Datum: rotor axis at x 0, arm's axis at y 0 and z 0, x outward.
- Ends a drone's arm, carries the motor and houses its controller.
- Arm: carbon tube, 30 x 27 mm, ending at x −40.5. Power leads come out of it.
- Motor plate, 92 x 50 mm, lies on top at z 18, with M3 clearance holes at x ±41.5, y ±20.5.
- On some arms a nozzle bracket hangs at z −18, with M3 holes at x 41.5, y ±20.5.
- Controller: 72 x 31 x 17 mm, 30 mm high with its plug, centred at x 5. It goes in from above and needs cooling air.
- With the arm folded, the next arm's 6 mm latch button lies within 1 mm of the side y −25, near x −31, z 5.
- Load: 80 N up and 2.5 N m about the rotor axis. Every gram sits at the arm's tip.
- 1,800 a year.

Weight at the tip and a controller to house both point to a thin tub. It is milled from 6061, which also carries the controller's heat away, and anodised.

The tub matches the motor plate, 92 x 50 mm, and is 36 mm high. With 2 mm walls and floor, and 8 mm at the tube's end, the bay is 82 x 46 mm and 34 mm deep, which leaves 4 mm over the plug for wires. Its outer corners have a 16 mm radius; the metal left there holds the outer screws. Four M3 threads face up and two down, all 8 mm deep.

A 35 mm collar reaches to x −74 and grips 33.5 mm of tube, with a slit and an M3 pinch screw. Thrust bends it with 80 N x 74 mm = 5.9 N m at its mouth. A clock screw stops the tube turning.

Two slots, 48 x 3 mm, in each side let air through. A 14 x 8 mm window gives the neighbour's button room. The collar also has two slots in its top.

A 6 mm hole through the floor at x −34.5, y 0, between the controller and the tube's end, drains the tub. Without it, rain and spray that enter by the side slots would stand 3 mm deep on the floor, up to the edge of the leads' 26 mm hole, and then run into the arm. In a 4 mm hole a hanging drop can hold back about 6 mm of still rainwater, and with the floor's 2 mm only 5 mm presses on it; in a 6 mm hole it holds about 3 mm, which leaves about 1 mm on the floor.

The model, in FreeCAD:

```python
"""Motor mount. A tub for the motor's controller, with a collar for the tube."""

import math
import FreeCAD as App
import Part
from FreeCAD import Vector

PITCH = {2.5: 0.45, 3: 0.5, 4: 0.7, 5: 0.8}
CORE = {2.5: 2.05, 3: 2.5, 4: 3.3, 5: 4.2}
CLEAR = {3: 3.4, 4: 4.5}
LEAD_IN = 0.5
SOCKET_PLAY = 0.06
ARM_TUBE = 30
ARM_SLEEVE = 35
BAND_RISE, BAND_LENGTH = 0.5, 8
LUG_REACH, LUG_HEIGHT, LUG_FILLET, LUG_END = 8, 10, 5.2, 3
PINCH_OFFSET, SPOT_FACE = 4, 6
SLIT, SLIT_SAW, SLIT_OVER = 1, 40, 2
CLOCK_SCREW = 2.5  # its hole in the tube is drilled and tapped through the sleeve, once the arm is bonded and clamped level in its jig
HINGE_WAY = 26
LATCH_Z = 5
MOUNT_LENGTH, MOUNT_WIDTH, MOUNT_HEIGHT, MOUNT_CORNER, MOUNT_WALL = 92, 50, 36, 4, 2
MOUNT_MOUTH, MOUNT_SHOULDER, MOUNT_CLOCK = -74, -40, -60
BAY_BACK, BAY_CORNERS = -38, (6, 16)
MOUNT_SCREWS = [(x, y) for x in (-41.5, 41.5) for y in (-20.5, 20.5)]
MOUNT_THREAD = 8
MOUNT_VENTS, MOUNT_VENT = [(6, -2), (6, 7)], (48, 3)
BUTTON_WINDOW_X, BUTTON_WINDOW = -29, (14, 8)  # room for the next hinge's button when folded
COLLAR_WINDOWS, COLLAR_WINDOW = [(-57, -9.5), (-57, 9.5)], (14, 4)
MOUNT_DRAIN_X, MOUNT_DRAIN = -34.5, 6  # between the controller and the tube's end; a hanging drop could block a 4 mm hole

UP, DOWN = Vector(0, 0, 1), Vector(0, 0, -1)


def rod(at, way, d, length):
    return Part.makeCylinder(d / 2, length, Vector(*at), Vector(*way))


def tapped(at, way, d, depth):
    """A blind thread, with its core hole two pitches deeper."""
    return [rod(at, way, d, depth), rod(at, way, CORE[d], depth + 2 * PITCH[d])]


def slot(at, length, width, way):
    """A slot with round ends, long in X, extruded from its centre along way."""
    at, way = Vector(*at), Vector(*way)
    run = Vector((length - width) / 2, 0, 0)
    end = Vector(length / 2, 0, 0)
    side = way.cross(Vector(1, 0, 0)).normalize() * (width / 2)
    outline = Part.Wire([
        Part.LineSegment(at - run + side, at + run + side).toShape(),
        Part.Arc(at + run + side, at + end, at + run - side).toShape(),
        Part.LineSegment(at + run - side, at - run - side).toShape(),
        Part.Arc(at - run - side, at - end, at - run + side).toShape(),
    ])
    return Part.Face(outline).extrude(way)


def upright(shape, x_min=-1000):
    return [e for e in shape.Edges if e.BoundBox.ZLength > 1 and e.CenterOfMass.x > x_min]


def make_band(mouth, outside):
    """The band at the sleeve's mouth, with the lug of an M3 pinch screw below it."""
    radius = outside / 2 + BAND_RISE
    reach = outside / 2 + LUG_REACH
    half = LUG_HEIGHT / 2

    # centre of the fillet between band and lug, and the points of its arc
    y = half + LUG_FILLET
    z = -math.sqrt((radius + LUG_FILLET) ** 2 - y ** 2)
    to_ring = Vector(0, -y, -z).normalize()
    to_middle = (to_ring + Vector(0, -1, 0)).normalize()
    centre = Vector(mouth, y, z)
    on_ring = centre + to_ring * LUG_FILLET
    middle = centre + to_middle * LUG_FILLET
    on_lug = Vector(mouth, half, z)
    corner = Vector(mouth, half, -reach)

    def opposite(p):
        return Vector(p.x, -p.y, p.z)

    outline = Part.Wire([
        Part.Arc(opposite(on_ring), Vector(mouth, 0, radius), on_ring).toShape(),
        Part.Arc(on_ring, middle, on_lug).toShape(),
        Part.LineSegment(on_lug, corner).toShape(),
        Part.LineSegment(corner, opposite(corner)).toShape(),
        Part.LineSegment(opposite(corner), opposite(on_lug)).toShape(),
        Part.Arc(opposite(on_lug), opposite(middle), opposite(on_ring)).toShape(),
    ])
    band = Part.Face(outline).extrude(Vector(BAND_LENGTH, 0, 0))
    ends = [e for e in band.Edges
            if abs(e.CenterOfMass.z + reach) < 0.01 and abs(e.Length - LUG_HEIGHT) < 0.01]
    return band.makeFillet(LUG_END, ends)


def sleeve_cuts(root, mouth, shoulder):
    """The socket, slit and pinch screw of the sleeve."""
    socket = ARM_TUBE + SOCKET_PLAY
    saw_x = root - SLIT_SAW / 2 - 0.5
    saw_z = -(ARM_TUBE / 2 - SLIT_OVER + SLIT_SAW / 2)
    pinch_x = mouth + BAND_LENGTH / 2
    pinch_z = -(ARM_SLEEVE / 2 + PINCH_OFFSET)
    return [
        rod((mouth, 0, 0), (1, 0, 0), socket, shoulder - mouth),
        Part.makeCone(socket / 2 + LEAD_IN, socket / 2, LEAD_IN, Vector(mouth, 0, 0), Vector(1, 0, 0)),
        slot((saw_x - SLIT_SAW / 2, -SLIT / 2, saw_z), 2 * SLIT_SAW, SLIT_SAW, (0, SLIT, 0)),
        rod((pinch_x, -LUG_HEIGHT / 2, pinch_z), (0, -1, 0), SPOT_FACE, LUG_HEIGHT / 2),
        rod((pinch_x, 0, pinch_z), (0, -1, 0), CLEAR[3], LUG_HEIGHT),
        rod((pinch_x, 0, pinch_z), (0, 1, 0), 3, LUG_HEIGHT),
    ]


def make_motor_mount():
    """A tub for the motor's controller, with a collar for the tube."""
    root = -MOUNT_LENGTH / 2
    mount = Part.makeBox(MOUNT_LENGTH, MOUNT_WIDTH, MOUNT_HEIGHT,
                         Vector(root, -MOUNT_WIDTH / 2, -MOUNT_HEIGHT / 2))
    mount = mount.makeFillet(MOUNT_CORNER, upright(mount))

    bay_end = MOUNT_LENGTH / 2 - MOUNT_WALL
    bay = Part.makeBox(bay_end - BAY_BACK, MOUNT_WIDTH - 2 * MOUNT_WALL, MOUNT_HEIGHT - MOUNT_WALL,
                       Vector(BAY_BACK, -MOUNT_WIDTH / 2 + MOUNT_WALL, -MOUNT_HEIGHT / 2 + MOUNT_WALL))
    back = [e for e in upright(bay) if e.CenterOfMass.x < BAY_BACK + 0.01]
    bay = bay.makeFillet(BAY_CORNERS[0], back)
    bay = bay.makeFillet(BAY_CORNERS[1], upright(bay, bay_end - 0.01))
    mount = mount.cut(bay)

    # A slit sleeve along X that grips a tube
    sleeve = rod((root, 0, 0), (-1, 0, 0), ARM_SLEEVE, root - MOUNT_MOUTH)
    sleeve = sleeve.fuse(make_band(MOUNT_MOUTH, ARM_SLEEVE))
    mount = mount.fuse(sleeve).removeSplitter()

    cuts = sleeve_cuts(root, MOUNT_MOUTH, MOUNT_SHOULDER)
    # The thread of the screw that enters the tube and keeps it from turning; its tip is flush with the tube's bore.
    cuts.append(rod((MOUNT_CLOCK, 0, 0), UP, CLOCK_SCREW, ARM_SLEEVE))
    cuts.append(rod((MOUNT_SHOULDER, 0, 0), (1, 0, 0), HINGE_WAY, BAY_BACK - MOUNT_SHOULDER))
    for x, z in MOUNT_VENTS:
        cuts.append(slot((x, -MOUNT_WIDTH, z), *MOUNT_VENT, (0, 2 * MOUNT_WIDTH, 0)))
    cuts.append(slot((BUTTON_WINDOW_X, 0, LATCH_Z), *BUTTON_WINDOW, (0, -MOUNT_WIDTH, 0)))
    for x, y in COLLAR_WINDOWS:
        cuts.append(slot((x, y, 0), *COLLAR_WINDOW, (0, 0, MOUNT_HEIGHT)))
    for point in MOUNT_SCREWS:
        cuts += tapped((*point, MOUNT_HEIGHT / 2), DOWN, 3, MOUNT_THREAD)
        if point[0] > 0:
            cuts += tapped((*point, -MOUNT_HEIGHT / 2), UP, 3, MOUNT_THREAD)
    cuts.append(rod((MOUNT_DRAIN_X, 0, -MOUNT_HEIGHT / 2), UP, MOUNT_DRAIN, MOUNT_WALL))

    for tool in cuts:
        mount = mount.cut(tool)
    return mount


result = make_motor_mount()
Part.show(result)
```
